- Drives the hollow tool flange of a welding robot, the last of its axes.
- Pinion: module 1, 52 teeth, 20° pressure angle, 10 mm wide. Centre distance 76 mm, adjustable by 0.25 mm each way.
- Flange: steel, 44 mm bore, with a seat ground to 60.08 mm that ends at a 70 mm collar. From the collar back to the housing's floor there are 11 mm.
- The housing is bored 105 mm round this part.
- Torque on the flange: 12 N m rated, 36 N m peak, both ways. Up to 100 rpm, ±360°.
- Any play here shows at the wire tip, so true running matters.
- Greased and sealed. 300 a year.

The centre distance fixes the tooth count: 2 × 76 − 52 = 100 teeth. The tips reach 102 mm, 1.5 mm inside the housing. At peak torque the teeth carry 36 / 0.05 = 720 N over a width of 9 mm, which presses the flanks to about 725 MPa, just within the 750 MPa that 42CrMo4 bears in the quenched and tempered state.

That lets me leave the teeth unhardened. The blank is turned, its bore is ground, and the teeth are hobbed last, true to that bore. Hardening afterwards would warp the ring, and grinding the flanks would add cost.

A key or screws would weaken the ring or take up room. The 60 mm bore is shrunk over the larger seat instead. Pressure is about 50 MPa over the 8 mm between the bore's chamfers, so the grip is 50 × π × 60² × 8 × 0.12 / 2 ≈ 270 N m, seven times the peak. The 9 mm width leaves 2 mm to the housing's floor, and 0.5 mm chamfers lead the bore onto its seat.

The model, in build123d:

```python
"""Twist gear."""

import math
from collections import namedtuple
from build123d import *

def polar(radius, angle, about=(0, 0)):
    return about[0] + radius * math.cos(math.radians(angle)), about[1] + radius * math.sin(math.radians(angle))


CENTRE = (0, 0)
LEAD_IN = 0.5
PILOT_FIT = 0.01
Gear = namedtuple("Gear", "module teeth width bore backlash key hub bell", defaults=[0, None, ()])  # backlash: off this gear; bell: steps of (diameter, depth)
J6_WHEEL = Gear(1, 100, 9, 60, 0.01)
AXES = {"X": ((0, 1, 0), (0, 0, 1), (1, 0, 0)), "Y": ((1, 0, 0), (0, 0, 1), (0, 1, 0)), "Z": ((1, 0, 0), (0, 1, 0), (0, 0, 1))}


def sign(side):
    return -1 if side[0] == "-" else 1


def spot(side, level, at=CENTRE):
    u, v, w = (Vector(way) for way in AXES[side[-1]])
    return u * at[0] + v * at[1] + w * level


def way(side):
    return spot(side, sign(side))


def seat(side, level, at=CENTRE, turn=0):
    """A place on the face at that level, with its z toward that side."""
    return Plane(spot(side, level, at), AXES[side[-1]][0], way(side)).location * Rot(0, 0, turn)


def outline(axis, level, circles, inset=0):
    """A sketch of arcs and their tangents, drawn taut round circles (u, v, radius)."""
    circles = [(u, v, r - inset) for u, v, r in circles]
    if len(circles) == 1:
        return Face(Wire.make_circle(circles[0][2], Plane(seat(axis, level, circles[0]))))
    pairs = list(zip(circles, circles[1:] + circles[:1]))
    normals = [math.degrees(math.atan2(b[1] - a[1], b[0] - a[0]) - math.acos((a[2] - b[2]) / math.dist(a[:2], b[:2]))) for a, b in pairs]

    def on(circle, angle):
        return spot(axis, level, polar(circle[2], angle, circle))

    edges = []
    for (a, b), arrive, leave in zip(pairs, normals[-1:] + normals[:-1], normals):
        swing = (leave - arrive) % 360 if a[2] > 0 else -((arrive - leave) % 360)
        if a[2]:
            edges.append(Edge.make_three_point_arc(on(a, arrive), on(a, arrive + swing / 2), on(a, leave)))
        edges.append(Edge.make_line(on(a, leave), on(b, leave)))
    return Face(Wire(edges))


def pad(axis, start, end, circles, draft=0, inset=0, edge=0, mode=Mode.ADD):
    """Extrudes an outline from start to end, with draft, and rounds its far edge."""
    sketch = outline(axis, start, circles, inset)
    if draft:
        far = outline(axis, end, circles, inset + abs(end - start) * math.tan(math.radians(draft)))
        solid = loft([sketch, far], ruled=True, mode=Mode.PRIVATE).solid()
    else:
        solid = extrude(sketch, abs(end - start), dir=spot(axis, end - start).normalized(), mode=Mode.PRIVATE).solid()
    if edge:
        solid = solid.fillet(edge, solid.edges().group_by(Axis((0, 0, 0), spot(axis, end - start)))[-1])
    add(solid, mode=mode)
    return solid


def rod(axis, start, end, d, at=CENTRE, mode=Mode.ADD):
    pad(axis, start, end, [(*at, d / 2)], mode=mode)


def holes(axis, start, end, d, spots=(CENTRE,)):
    with Locations(*(seat(axis, (start + end) / 2, at) for at in spots)):
        Cylinder(d / 2, abs(end - start), mode=Mode.SUBTRACT)


def gear_length(gear):
    return gear.width + (gear.hub[1] if gear.hub else 0)


def gear_bore(gear):
    """A keyed gear slides onto its motor's shaft by hand: its bore is ground to the top of H7."""
    return gear.bore + (2 * PILOT_FIT if gear.key else 0)


gear = J6_WHEEL

pitch_r = gear.module * gear.teeth / 2
base_r, root_r, tip_r = pitch_r * math.cos(math.radians(20)), pitch_r - 1.25 * gear.module, pitch_r + gear.module

def half_tooth(r):
    at_pitch, here = math.radians(20), math.acos(min(base_r / r, 1))
    return math.degrees((math.pi * gear.module / 2 - gear.backlash) / (2 * pitch_r) + math.tan(at_pitch) - at_pitch - math.tan(here) + here)

flank = (max(base_r, root_r), pitch_r, tip_r)
with BuildPart() as wheel:
    with BuildSketch():
        edges = []
        for k in range(gear.teeth):
            middle, following = 360 * k / gear.teeth, 360 * (k + 1) / gear.teeth
            rising, falling = ([polar(r, middle + s * half_tooth(r)) for r in flank] for s in (-1, 1))
            root = [polar(root_r, middle + half_tooth(root_r)), polar(root_r, following - half_tooth(root_r))]
            if base_r > root_r:
                root = [falling[0], *root, polar(base_r, following - half_tooth(base_r))]
            edges += [Edge.make_three_point_arc(*rising), Edge.make_line(rising[2], falling[2]), Edge.make_three_point_arc(*falling[::-1])]
            edges += [Edge.make_line(a, b) for a, b in zip(root, root[1:])]
        add(Face(Wire(edges)))
    extrude(amount=gear.width)
    if gear.hub:
        rod("Z", gear.width, gear_length(gear), gear.hub[0])
    holes("Z", 0, gear_length(gear), gear_bore(gear))
    chamfer([e for e in wheel.edges().filter_by(GeomType.CIRCLE) if e.is_closed and e.radius < gear.bore / 2 + 0.1], LEAD_IN)
    for d, depth in gear.bell:
        holes("Z", 0, depth, d)

result = wheel.part
```
